Design the upright of the tiller by which one person steers a 380 kg warehouse robot. Heights are from the tiller's pivot axis, 205 mm above the floor.

- It starts on a steel pivot block, 60 mm wide and 30 mm deep, whose top is at 20 mm.
- Up to 98 mm it moves between two cheeks, 62.6 mm apart.
- When upright, its rear face rests on a stop bar at 80 mm. The bar's front is 15 mm behind the pivot axis.
- It carries two hand loops and a cap with two push buttons. Its top should be 900 to 1,000 mm above the floor and lean back toward the machine by about 30 degrees, 200 to 260 mm behind the pivot.
- A 4 mm lead runs from the buttons, protected, and comes out at the rear at 45 mm, through a rubber grommet for a 12 mm hole in a 2 mm wall. A return spring is attached in the middle of the rear face at the same height.
- It folds forward by 70 degrees.
- A person may pull or lean with 300 N at the top.
- 300 a year, indoors.

A closed section carries the load and hides the lead, so this is a rectangular steel tube, 60 x 30 x 2 mm, the same outline as the pivot block. It fits between the cheeks with 1.3 mm a side.

The worst bending is at the stop bar. The top is 673 mm above it, so 300 N gives 202 N m. The section modulus in that direction, with the rounded corners, is about 3,390 mm³, hence 60 MPa, a quarter of the yield stress of S235.

The tube runs straight for 170 mm, past cheeks and stop, then bends through 32 degrees at a radius of 650 mm and ends with 258 mm straight. The top is then 753 mm above the pivot, 958 mm above the floor, and 235 mm behind the pivot. One wide bend can be rolled without buckling the thin walls.

A 12 mm hole in the rear wall lets the lead out. It is 17 mm off the middle, beside the spring. The tube is powder-coated.

The model, in CadQuery:

```python
"""Tiller tube."""

import math

import cadquery as cq

TILLER_W, TILLER_D, TILLER_WALL, TILLER_BLOCK = 60, 30, 2, 40
TILLER_LOW, TILLER_R, TILLER_LEAN, TILLER_HIGH, TILLER_WAY = 170, 650, 32, 258, (-17, 45)


def bend_point(angle):
    """A point of the bend's centre line, in the XZ plane."""
    a = math.radians(angle)
    return (
        TILLER_R * (1 - math.cos(a)),
        TILLER_BLOCK / 2 + TILLER_LOW + TILLER_R * math.sin(a),
    )


# The centre line of the bent tube
path = (
    cq.Workplane("XZ")
    .moveTo(0, TILLER_BLOCK / 2)
    .lineTo(*bend_point(0))
    .threePointArc(bend_point(TILLER_LEAN / 2), bend_point(TILLER_LEAN))
    .polarLine(TILLER_HIGH, 90 - TILLER_LEAN)
    .wire()
)


def bent_bar(d, w, r):
    """A solid bar with rounded corners along the centre line."""
    profile = cq.Sketch().rect(d, w).vertices().fillet(r)
    return (
        cq.Workplane("XY", origin=(0, 0, TILLER_BLOCK / 2))
        .placeSketch(profile)
        .sweep(path)
    )


tube = bent_bar(TILLER_D, TILLER_W, 2 * TILLER_WALL).cut(
    bent_bar(TILLER_D - 2 * TILLER_WALL, TILLER_W - 2 * TILLER_WALL, TILLER_WALL)
)

# Hole through the rear wall
way = (
    cq.Workplane("YZ", origin=(TILLER_D / 2 + 0.5, 0, 0))
    .moveTo(*TILLER_WAY)
    .circle(12 / 2)
    .extrude(-(TILLER_WALL + 0.5))
)

result = tube.cut(way)
```
